An electric motor in a drone's pod needs cooling air drawn up through its windings whenever it turns. This part rides on the motor's rotating bell.

Datum: the bell's flat top face, on the motor's axis.

- The face reaches 69 mm across. A hub 31 mm across stands up from its middle.
- Eight vents, 12 mm across, lie on a 48 mm circle, the first at 22.5°. Air must leave through them and be thrown outward.
- The propeller's hub, 35 mm across, sits 7 mm above the face and turns with the bell.
- Half the motors turn clockwise and half anticlockwise; one part must serve both.
- Speed up to 6,300 rpm; rain and dust.
- 600 a year, six for each aircraft.

Since one part has to work in both directions, the vanes are straight and radial; curved ones would need two hands. There are eight, each 1.5 mm thick, standing between the vents so that none covers a hole.

A 1 mm disc closes the top. Together with the bell's face it forms a channel 4.2 mm high, so air rising from the vents can only turn outward and leave at the rim. The disc ends at the bell's own 69 mm. Total height is 5.2 mm, which leaves 1.8 mm under the propeller's hub.

The inner ring has a 31.3 mm bore, which centres the fan on the bell's hub, and its foot and the vanes' lower edges give the adhesive something to hold. I print it in PA12 powder: it is light, the thin vanes come out in one piece with the disc, and the open rim lets the powder out.

CAD program (build123d, mm):

```python
"""Bell fan. Stands on the bell, a vane between each two vents."""

from build123d import *

PROP_Z = 41.5
BELL_OUT = [(13, 27.8), (13.6, 28.1), (13.6, 31), (65.3, 31), (65.9, 31.3), (65.9, 33.5), (69, 33.5), (69, 34.5), (31, 34.5), (31, PROP_Z - 0.5),
    (30, PROP_Z)]
BELL_VENTS = 8
FAN_HIGH, FAN_T = 5.2, 1  # a shrouded fan on the bell draws air through the pod
ON = (Align.CENTER, Align.CENTER, Align.MIN)


def turned(outside, inside=None):
    """A body of revolution about z."""
    inside = inside or [(0, outside[0][1]), (0, outside[-1][1])]
    with BuildPart() as body:
        with BuildSketch(Plane.XZ):
            Polygon(*[(d / 2, z) for d, z in outside + inside[::-1]], align=None)
        revolve(axis=Axis.Z)
    return body.part


def ring(outer, inner, low, high):
    return turned([(outer, low), (outer, high)], [(inner, low), (inner, high)])


outer, inner = BELL_OUT[7][0], BELL_OUT[8][0] + 0.3
with BuildPart() as fan:
    add(ring(outer, inner, FAN_HIGH - FAN_T, FAN_HIGH))
    add(ring(inner + 2 * FAN_T, inner, 0, FAN_HIGH))
    with PolarLocations((outer + inner) / 4, BELL_VENTS):
        Box((outer - inner) / 2 - FAN_T, 1.5 * FAN_T, FAN_HIGH, align=ON)

result = fan.part
```
